- Needed: 500 a year, one for each sprue picker. The shaft carries an overhanging frame in front of a column and swings it through 90 degrees, about a million times a year.
- Datum: outer face of the front bearing; distances run backward.
- Two 6205 bearings (25 x 52 x 15, inner ring 33.6 outside), pressed on the shaft; outer faces at 0 and 177.8.
- Spacers 16 long, bore 25.1, lie outside both bearings.
- Frame hub: bore 25 H7, from -66 to -16, with an 8 x 7 key, 32 long, in its middle.
- Rocker: bore 25 H7, from 193.8 to 206.5, with an 8 x 7 key, 12 long.
- An M10 screw and a washer at each end clamp hub and rocker against the spacers.
- Bending at the front bearing: 170 N m, or 245 if a sprue jams. Torque: up to 125 N m in a jam.

Bending decides. At 25 mm diameter, 170 N m gives 170,000 / 1,534 = 111 MPa, and a jam 160 MPa. As a steady stress, C45 bears that without heat treatment. The front keyseat lies inside the hub, away from the most loaded section.

Each swing turns the shaft by 90 degrees. About 100 of the 170 N m come from pulling the sprue and are gone by then, but to be safe all 170 are taken to stay on. The stress at a point on the shaft's skin then changes by up to 0.707 x 111 = 78 MPa either way, a million times a year. Square corners between bearing seats and shoulders would about treble the stress, to some 235 MPa, and turned, untreated C45 lasts only up to about 240. So both corners have a radius of 0.8 mm, which the bearing's own 1 mm corner clears. It about doubles the stress, to some 160 MPa, and the shaft lasts.

The shaft is turned from bar. Between the bearings it is 31 across, which gives each a 3 mm shoulder but stays below the inner ring's 33.6, so a puller can grip the ring. The bearing seats are ground to 25.01 for the press fit, by a wheel whose edge is rounded to suit the 0.8 mm corners. The ends are 24.96, so bearings, spacers and hubs slide over them.

It is 270.8 long and ends 1 mm inside the hub and 0.7 inside the rocker, so that the washers clamp those and not the shaft. Both keyseats are 4 deep and on the same side, for one milling set-up. The rear one runs out at the end. Each end has an M10 thread, 25 deep.

The model, in CadQuery:

```python
"""Swing shaft. Z runs backward along it; the brief's datum, the front bearing's outer face, lies at z = -81."""

from math import radians, tan
import cadquery as cq

LEAD = 0.5  # lead-in chamfer
JOURNAL = 0.01  # on a ground bearing seat, k5
PITCH = {3: 0.5, 4: 0.7, 5: 0.8, 6: 1, 8: 1.25, 10: 1.5, 12: 1.75}  # ISO 261


def core_size(d):
    return round(d - PITCH[d] + 0.001, 1)


def drilled_depth(d, depth):
    return depth + 3 * PITCH[d]


def turn(profile):
    """Revolves a profile of (radius, z) about the z axis."""
    return cq.Workplane("XZ").polyline(profile).close().revolve(360, (0, 0, 0), (0, 1, 0))


def tapped(d, depth, end):
    """The tool for a blind tapped hole into the shaft's end, with its drill point."""
    s, r, core = (1 if end > 0 else -1), d / 2, core_size(d) / 2
    drilled = drilled_depth(d, depth)
    point = core * tan(radians(20))
    return turn([
        (0, end),
        (r, end),
        (r, end - s * depth),
        (core, end - s * depth),
        (core, end - s * drilled),
        (0, end - s * (drilled + point)),
    ])


HEAD_FRONT = -84
NOSE_END = 100
BEARING_6205 = (25, 52, 15, 33.6)  # bore, outside, width, inner ring
CAP_SPIGOT = 3
SHAFT_D, SHAFT_BODY = BEARING_6205[0], 31
SEAT_R = 0.8  # in the corners between bearing seats and shoulders, against fatigue; the bearing's own corner is 1
SPACER = (25.1, 32, 16)  # bore, outside, length
END_PLAY = 0.2  # the bearings' play between the column's two end caps, whose spigots reach in by CAP_SPIGOT
FRONT_SEAT, REAR_SEAT = HEAD_FRONT + CAP_SPIGOT, NOSE_END - CAP_SPIGOT - END_PLAY  # the bearings' outer faces
BRACKET_Y, ROCKER_Y = FRONT_SEAT - SPACER[2], REAR_SEAT + SPACER[2]
HUB_L = 50
SHAFT_ENDS = (BRACKET_Y - HUB_L + 1, ROCKER_Y + 12)
KEY_W = 8
KEY_H = 7
KEY_SUNK = 4
FRONT_KEY = (BRACKET_Y - HUB_L / 2, 32)


def shaft_half(end, seat):
    """From one end of the swing shaft to its bearing's shoulder: slide fit for the hub, k5 for the bearing."""
    s, r = (1 if end > 0 else -1), SHAFT_D / 2
    shoulder = seat - s * BEARING_6205[2]
    return [
        (r - 0.02 - LEAD, end),
        (r - 0.02, end - s * LEAD),
        (r - 0.02, seat + s),
        (r + JOURNAL / 2, seat),
        (r + JOURNAL / 2, shoulder),
        (SHAFT_BODY / 2, shoulder),
    ]


SHAFT_FRONT, SHAFT_REAR = shaft_half(SHAFT_ENDS[0], FRONT_SEAT), shaft_half(SHAFT_ENDS[1], REAR_SEAT)
KEYSEATS = [
    (FRONT_KEY[0] - (FRONT_KEY[1] - KEY_W) / 2, FRONT_KEY[0] + (FRONT_KEY[1] - KEY_W) / 2),
    (ROCKER_Y, SHAFT_ENDS[1] + KEY_W),
]

shaft = turn([(0, SHAFT_ENDS[0]), *SHAFT_FRONT, *SHAFT_REAR[::-1], (0, SHAFT_ENDS[1])])

# the corners between bearing seats and shoulders
reach = SHAFT_D / 2 + 0.5
shaft = shaft.edges(
    cq.selectors.BoxSelector(
        (-reach, -reach, SHAFT_FRONT[-1][1] - 1),
        (reach, reach, SHAFT_REAR[-1][1] + 1),
        boundingbox=True,
    )
).fillet(SEAT_R)

for end in SHAFT_ENDS:
    shaft = shaft.cut(tapped(10, 25, end))

for a, b in KEYSEATS:
    keyseat = (
        cq.Workplane("XZ", origin=(0, SHAFT_D / 2 - KEY_SUNK, (a + b) / 2))
        .slot2D(b - a + KEY_W, KEY_W, 90)
        .extrude(-KEY_H)
    )
    shaft = shaft.cut(keyseat)

result = shaft
```
